- A trim ring that closes a bearing bore round a turning coupling hub, on the side of a linear unit's drive housing.
- Housing: bore 55 H7, with a recess 58.5 mm in diameter and 1.5 mm deep at the side face. The ring must end flush with that face.
- A circlip in the bore has its outer face 3.5 mm below the side face; keep clear of it.
- The hub is 42 mm in diameter, runs true to the bore at up to 2,000 rpm and must never touch.
- The gap round the hub must keep out a 1 mm wire; a sealed bearing lies behind.
- It carries no load, but must stay in place under vibration and come out, undamaged, when the bearing is changed.
- 500 a year, visible, in dusty shops.

With no load to carry, the ring only has to fill a gap, hold itself and come out again. It is turned from 6061-T6 bar and anodised black.

A 43.5 mm hole leaves 0.75 mm round the hub: room to run, yet less than 1 mm. The rim is 58.2 mm in diameter and 1.5 mm thick, so it fills the recess flush with 0.15 mm of play all round.

Behind the rim a thin collar, 55.08 mm outside and 52 mm inside, presses into the bore and needs no screws. It is 1.6 mm high and stops 0.4 mm short of the circlip.

A flush ring gives nothing to grip. Two notches, 10 mm long, go through the rim's edge, and the collar is cut away for at least 12 mm beneath each. A blade can then reach behind the rim and lift it.

No collar stands behind the notches, so they too must keep out the 1 mm wire. They reach in 2.5 mm from the recess's wall, which leaves an opening of 0.75 mm inside the bore's edge, still enough for a 0.5 mm blade. At 3 mm the opening would be 1.25 mm and let the wire in.

The model, in CadQuery:

```python
"""Hub ring.

z points out of the housing; z = 0 is the rim's underside, on the recess floor 1.5 mm below the side face.
"""

import cadquery as cq

BEARING_LEAD_IN = 0.3
PULLEY_BEARING = (35, 55, 10)  # 6907 C3
CAP_D, CAP_T, CAP_PLAY = 58.5, 1.5, 0.15
CAP_RING = (PULLEY_BEARING[1] + 0.08, 52, 1.6)  # outside, inside and height
CAP_NOTCH = (10, 2.5)  # length and width; it goes through the rim, and opens less than 1 mm of the bore
CAP_RELIEF = (16, 5)  # the ring is cut away under it, so that a blade gets behind the rim
HUB_RING_D = 43.5


def cap_slots(length, wide):
    """Two, in a cap's rim."""
    return (
        cq.Workplane("XY")
        .pushPoints([(0, -CAP_D / 2), (0, CAP_D / 2)])
        .slot2D(length, 2 * wide)
    )


ring_d, inside, high = CAP_RING

rim = (
    cq.Workplane("XY")
    .circle(CAP_D / 2 - CAP_PLAY)
    .circle(HUB_RING_D / 2)
    .extrude(CAP_T)
    .cut(cap_slots(*CAP_NOTCH).extrude(CAP_T))  # for prising it out
)

ring = (
    cq.Workplane("XY")
    .circle(ring_d / 2)
    .extrude(-high)
    .faces("<Z")
    .edges()
    .chamfer(BEARING_LEAD_IN)
    .cut(cq.Workplane("XY").circle(inside / 2).extrude(-high))
    .cut(cap_slots(*CAP_RELIEF).extrude(-high))
)

result = rim.union(ring)
```
